Please design the cover for the battery opening in the roof of a small field rover. We need 3 a year.

Take the opening's centre on the roof as datum. The opening is 137 x 96 mm with 5 mm corners. Eight M3 nuts sit in the roof at (±75.5, ±55), (±75.5, 0) and (0, ±55). Over each lies a steel spacer, 8 mm across and 1 mm high, and the cover rests on these. A foam gasket, 1.5 mm thick and 165 x 124 mm outside, surrounds the opening and has to be squeezed to 1 mm.

A camera mast stands 91 mm ahead of the datum, and nothing may rise more than 10 mm over the roof. The top should be smooth, since crews carry the rover against their bodies. Expect dust, light rain and full sun. Apart from the gasket's push the cover is unloaded.

The cover must press evenly on a foam ring and leave nothing to catch on. I make it a flat plate, 165 x 124 mm, so that it covers the whole gasket, with 5 mm corners. Its top stands 3.5 mm over the roof, where a square edge would catch clothes and scrape skin, so this edge has a 1 mm chamfer all round.

It is routed from 2.5 mm phenolic laminate. That thickness takes M3 countersunk heads flush: the cone is 1.7 mm deep and leaves 0.8 mm under it. A 1 mm metal sheet couldn't hold them. The plate weighs about 70 g (50 cm³ at 1.4 g/cm³), half of what aluminium of the same size would, and needs no paint.

The eight holes follow the roof's nuts and lie 7 mm inside the edge. The screws clamp the plate on the spacers, which set the gasket's squeeze however hard they are tightened. A field of 52 x 34 mm, 0.4 mm deep, is cut into the middle of the top.

The part in CadQuery (millimetres):

```python
"""Hatch. z = 0 is its underside, 1 mm above the datum on the roof."""

import cadquery as cq


def grid(xs, ys):
    return [(x, y) for x in xs for y in ys]


CLEAR = {2.5: 2.9, 3: 3.4, 4: 4.5, 5: 5.5}
SINK = {3: 6.8, 5: 11.3}  # countersinks, ISO 10642
HATCH_L = 165
HATCH_W = 124
HATCH_T = 2.5
HATCH_R = 5
HATCH_BEVEL = 1  # round the top, for clothes and skin
HATCH_FIELD, HATCH_FIELD_DEPTH = (52, 34), 0.4
HATCH_SCREWS = [p for p in grid((-75.5, 0, 75.5), (-55, 0, 55)) if any(p)]


def hatch_field():
    return cq.Sketch().rect(*HATCH_FIELD).vertices().fillet(4.5)


hatch = (
    cq.Workplane("XY")
    .rect(HATCH_L, HATCH_W)
    .extrude(HATCH_T)
    .edges("|Z")
    .fillet(HATCH_R)
    .faces(">Z")
    .edges()
    .chamfer(HATCH_BEVEL)
    .faces(">Z")
    .workplane()
    .placeSketch(hatch_field())
    .cutBlind(-HATCH_FIELD_DEPTH)
    .faces(">Z")
    .workplane()
    .pushPoints(HATCH_SCREWS)
    .cskHole(CLEAR[3], SINK[3], 90)
)

result = hatch
```
